When a gantry's bridge runs into its end stops, the side frame of posts and beam tries to lean over. This part props the corner between post and beam.

- At the post it ends on an upright flat pad.
- At the beam it ends on a level flat pad, facing down. This pad's centre lies 842 mm further in and 486 mm higher than the first one's.
- Both pads are steel, 7.94 mm thick, 106 mm wide and 200 mm long. Their M8 screws sit 80 mm apart across and 165 mm apart lengthwise, and must stay within reach of a key.
- Each pad has a 10 mm hole in its middle.
- Force along the part: about 20 kN, push or pull.
- Indoors, painted with the frame.
- Quantity: 120 a year.

The two pads set the line: 486 mm up over 842 mm is 30 degrees, and 972 mm from centre to centre. A straight tube with a mitre at each end follows it, so a saw does all the shaping.

The upright pad needs a cut 30 degrees off square and the level pad one of 60 degrees. The tube then meets them over 73 and 127 mm. The screws' centres lie 8 mm outside the tube's sides, so a key still gets in where the tube leans over them.

I choose 63.5 mm square S235 tube with a 3.175 mm wall. Its section is about 740 mm², so 20 kN gives 27 MPa, and at this length it is far from buckling. Strength would allow less. The wide section makes the corner stiff and gives long weld seams on the pads.

The ends stay open toward the holes in the pads, which let the air out during welding.

CAD program (FreeCAD, mm):

```python
"""Brace tube, drawn lying along x, with the middle of its post end at the origin.
In place it rises from there to the beam at 30 degrees, with +z on its upper side."""

import math
import FreeCAD as App
import Part
from FreeCAD import Vector

BRACE, BRACE_R, BRACE_ANGLE, BRACE_RISE = 63.5, 6, 30, 486
LIGHT_WALL = 3.175
BRACE_L = BRACE_RISE / math.sin(math.radians(BRACE_ANGLE))


def rounded_rectangle(width, height, radius):
    y, z = width / 2, height / 2
    a, b = y - radius, z - radius
    m = radius * math.sqrt(0.5)
    outline = [
        Part.LineSegment(Vector(0, -a, -z), Vector(0, a, -z)),
        Part.Arc(Vector(0, a, -z), Vector(0, a + m, -b - m), Vector(0, y, -b)),
        Part.LineSegment(Vector(0, y, -b), Vector(0, y, b)),
        Part.Arc(Vector(0, y, b), Vector(0, a + m, b + m), Vector(0, a, z)),
        Part.LineSegment(Vector(0, a, z), Vector(0, -a, z)),
        Part.Arc(Vector(0, -a, z), Vector(0, -a - m, b + m), Vector(0, -y, b)),
        Part.LineSegment(Vector(0, -y, b), Vector(0, -y, -b)),
        Part.Arc(Vector(0, -y, -b), Vector(0, -a - m, -b - m), Vector(0, -a, -z)),
    ]
    return Part.Face(Part.Wire([g.toShape() for g in outline]))


def tube_section(width, height, radius, wall):
    outer = rounded_rectangle(width, height, radius)
    inner = rounded_rectangle(width - 2 * wall, height - 2 * wall, radius - wall)
    return outer.cut(inner)


section = tube_section(BRACE, BRACE, BRACE_R, LIGHT_WALL)
tube = section.translated(Vector(-BRACE, 0, 0)).extrude(Vector(BRACE_L + 2 * BRACE, 0, 0))

# Side view between the two mitres: upright at the post, level at the beam
post_slant = BRACE * math.tan(math.radians(BRACE_ANGLE))
beam_slant = BRACE / math.tan(math.radians(BRACE_ANGLE))
side = Part.makePolygon([
    Vector(-post_slant, -BRACE, -BRACE),
    Vector(BRACE_L + beam_slant, -BRACE, -BRACE),
    Vector(BRACE_L - beam_slant, -BRACE, BRACE),
    Vector(post_slant, -BRACE, BRACE),
    Vector(-post_slant, -BRACE, -BRACE),
])
tube = tube.common(Part.Face(side).extrude(Vector(0, 2 * BRACE, 0)))

result = tube
Part.show(result)
```
